- Four cables, two of 8 mm and two of 6 mm, pass through a hollow, greased reducer in a robot's elbow. They must be kept from the grease and from the parts that spin round them.
- Datum: the reducer's output face; distances run back from it.
- The forearm turns with the sleeve. It has a recess of Ø52, 3 mm deep, in front of the face.
- Reducer output: bore Ø36 over the first 24 mm, turning with the forearm. Grease must not creep out here.
- From 25 to 131 mm a bore of Ø40 spins round the sleeve at up to 2160 rpm.
- In the fixed housing, a lip seal for a Ø35 shaft sits from 149 to 156 mm; the housing ends at 157. The sleeve turns in it at up to 80 rpm, through ±200°.
- Yearly need: 800.

The seal sets the outside at Ø35, and the spinning bore then clears it by 2.5 mm all round. A 3 mm wall leaves a bore of 29 mm. The four cables fill about a quarter of it, so they can twist freely.

The sleeve ends flush with the housing at 157 mm, just past the seal. At the front a flange of nearly Ø52 sits in the forearm's recess with 0.06 mm of play for retaining compound. The bond only has to resist the seal's drag, so there are no screws. Close to the flange, a groove with a Ø33 floor takes a 2 mm O-ring, which closes the gap to the Ø36 bore.

Both mouths flare by 1.2 mm in radius over 5 mm, because the cables bend and rub there.

C45 is turned from tube, which wastes less than boring out bar 160 mm long. The outside is ground for the seal's lip. At 80 rpm the lip runs at only 0.15 m/s, so the track stays unhardened.

The model, in CadQuery:

```python
"""Cable sleeve, along the reducer's z: the output face, from which the brief measures, lies at z = 45, and the forearm is toward +z."""

import cadquery as cq

GLUE_PLAY = 0.06  # comes off what is set in retaining compound
ORING_SQUEEZE = 0.5  # 17 % of a 3 mm cord, 25 % of a 2 mm one


def oring_for(bore, cord):
    """The O-ring that seals a shaft in this bore."""
    return round(bore - 2 * (cord - ORING_SQUEEZE)), cord


def groove(oring, z):
    """In a shaft, about z: the floor's diameter, from, to."""
    bore, cord = oring
    half = round(0.67 * cord, 1)
    return bore, z - half, z + half


HOLLOW_OUT = 45  # the reducer's output face
SEAL_J4 = (35, 52, 7)
J4_FRONT = -192
J4_BACK = -80
SLEEVE_D, SLEEVE_BORE, SLEEVE_FLANGE, SLEEVE_END = SEAL_J4[0], 29, (52, 3), J4_FRONT - J4_BACK
SLEEVE_RING, SLEEVE_RING_AT = oring_for(SLEEVE_D + 1, 2), HOLLOW_OUT - 5.5  # in the carrier's bore
SLEEVE_FLARE = (1.2, 5)  # both mouths open out for the leads: by, over


def stepped(steps, edge=0.5):
    """The outline (r, z) of a row of (diameter, from, to), z rising, with its two ends chamfered."""
    line = [(d / 2, z) for d, start, end in steps for z in (start, end)]
    (r0, z0), (r1, z1) = line[0], line[-1]
    return [(r0 - edge, z0), (r0, z0 + edge), *line[1:-1], (r1, z1 - edge), (r1 - edge, z1)]


SLEEVE = stepped([
    (SLEEVE_D, SLEEVE_END, HOLLOW_OUT + 0.1),
    (SLEEVE_FLANGE[0] - GLUE_PLAY, HOLLOW_OUT + 0.1, HOLLOW_OUT + SLEEVE_FLANGE[1]),
], 1)
SLEEVE_INSIDE = [
    (SLEEVE_BORE / 2 + SLEEVE_FLARE[0], SLEEVE_END),
    (SLEEVE_BORE / 2, SLEEVE_END + SLEEVE_FLARE[1]),
    (SLEEVE_BORE / 2, SLEEVE[-1][1] - SLEEVE_FLARE[1]),
    (SLEEVE_BORE / 2 + SLEEVE_FLARE[0], SLEEVE[-1][1]),
]

sleeve = (
    cq.Workplane("XZ")
    .polyline(SLEEVE + SLEEVE_INSIDE[::-1])
    .close()
    .revolve(360, (0, 0), (0, 1))
)

floor_d, start, end = groove(SLEEVE_RING, SLEEVE_RING_AT)
ring_groove = (
    cq.Workplane("XY", origin=(0, 0, start))
    .circle(floor_d / 2 + 4)
    .circle(floor_d / 2)
    .extrude(end - start)
)

result = sleeve.cut(ring_groove)
```
